A racing quadcopter's battery is strapped to a flat deck, 33 mm wide, that has screw heads standing up from it. Two of these parts, one before and one behind the strap, carry the battery clear of the heads and keep it from sliding.

Datum: strap centre on the deck's top face, y lengthwise. The heads are 1.65 mm high and 5.7 mm across, at x = ±15, y = ±41. The strap's slots reach from y = -11 to 11. Batteries vary in length and may overhang the heads. At full throttle the two parts share 30 N. They stay on the deck when the battery is changed, outdoors and at up to 45 °C. That makes 4,000 a year.

Thickness is the size that matters. At 2 mm the rubber holds the battery 0.35 mm above the screw heads. It hardly sinks: 15 N on 30 x 16 mm is about 0.03 MPa.

I take self-adhesive chloroprene sheet, which grips the battery and stays on the deck without screws. Flat blanks like this come straight off a steel-rule die, a cheap tool.

The 30 mm width uses nearly all of the deck and steadies the battery sideways. The 16 mm length fits easily in the 27 mm between the strap's slots and the heads. Corners are rounded to 2 mm, so that no sharp point starts to peel when a battery is dragged across.

The part in CadQuery (millimetres):

```python
"""Battery pad. The origin is the centre of its underside, which lies on the deck at y = -22 or 22 from the strap centre."""

import cadquery as cq

BATTERY_PAD = (30, 16)
BATTERY_PAD_T = 2
BATTERY_PAD_R = 2

pad = (
    cq.Workplane("XY")
    .box(*BATTERY_PAD, BATTERY_PAD_T, centered=(True, True, False))
    .edges("|Z")
    .fillet(BATTERY_PAD_R)
)

result = pad
```
